This is the larger of two sheets that form the loading surface of a stair-climbing hand truck.

Positions from the machine's centreline and the deck's rear edge:
- It lies on two platform rails, each 60 mm wide, centres 178.75 mm to either side. M4 threads in their tops: 191 mm out, 100 and 380 mm forward.
- Bars between the rails, level with their tops, cross under the rear edge and at 430 mm. At 632 mm the second sheet begins, over a further bar, with a 1 mm gap between the sheets.
- Track guards run below on both sides, from 218 to 292 mm out, their tops 33 mm under the loading surface.
- Bases up to 500 mm wide must stand on it, and the machine must pass a 700 mm doorway.

All of the 420 kg payload may stand here, on a base that spans both rails. Loads are slid on by hand, so nothing may stand proud. Wet and scratched daily. 300 a year.

Sliding loads scratch any coating off, so the deck is bare stainless 304, 3 mm thick, from brushed sheet. It is laser cut and folded; at 300 a year that needs no tooling.

It measures 570 x 631.5 mm. The width takes a 500 mm base with room to spare and stays well inside the doorway. The length stops half a millimetre short of the seam's middle.

The deck overhangs each rail by 76 mm. Its sides are folded down to 17 mm, with 3 mm inside radius, which stiffens the overhang, turns the cut edge away from hands, and leaves 16 mm over the guards.

Four M4 countersunk screws hold it, their heads flush. The weight goes straight down into the rails, so the screws only locate it.

The trade-off is a narrow foot between the rails: 3 mm sheet can dent there, and such loads want a board under them. Edges are broken by 0.3 mm.

The model, in CadQuery:

```python
"""Main deck. x across from the machine's centreline, y to the rear, z up from the loading surface; the deck's rear edge is at y = -40."""

import cadquery as cq

DECK_W = 570
DECK_T = 3
DECK_EDGE = 17
DECK_Y = (-895, -40)
SEAM_Y = -672
SEAM_GAP = 1
DECK_SCREW_X, DECK_SCREW_Y = 191, (-140, -420)
DECK_SCREWS = [(i * DECK_SCREW_X, y) for i in (-1, 1) for y in DECK_SCREW_Y]
CLEARANCE = {3: 3.4, 4: 4.5, 5: 5.5, 6: 6.6, 8: 9, 10: 11}
EDGE_BREAK = 0.3  # cut edges of pieces that are too long or limp for the tumbler are brushed to this

MAIN_DECK_Y = (SEAM_Y + SEAM_GAP / 2, DECK_Y[1])

span = MAIN_DECK_Y
screws = DECK_SCREWS

# The section of the bent strip
deck = (
    cq.Workplane("XZ", origin=(0, span[1], 0))
    .moveTo(-DECK_W / 2, -DECK_EDGE)
    .vLineTo(-2 * DECK_T)
    .tangentArcPoint((2 * DECK_T, 2 * DECK_T))
    .hLineTo(DECK_W / 2 - 2 * DECK_T)
    .tangentArcPoint((2 * DECK_T, -2 * DECK_T))
    .vLineTo(-DECK_EDGE)
    .hLine(-DECK_T)
    .vLineTo(-2 * DECK_T)
    .tangentArcPoint((-DECK_T, DECK_T))
    .hLineTo(2 * DECK_T - DECK_W / 2)
    .tangentArcPoint((-DECK_T, -DECK_T))
    .vLineTo(-DECK_EDGE)
    .close()
    .extrude(span[1] - span[0])
)

# Where the outline of the sheet meets its two sides: its square edges, but for those across the thickness
deck = (
    deck.faces("<Y or >Y or <Z")
    .edges()
    .filter(lambda e: abs(e.Length() - DECK_T) > 0.001)
    .chamfer(EDGE_BREAK)
)

# Sunk for ISO 10642 heads
result = (
    deck.copyWorkplane(cq.Workplane("XY"))
    .pushPoints(screws)
    .cskHole(CLEARANCE[4], 2.24 * 4, 90)
)
```
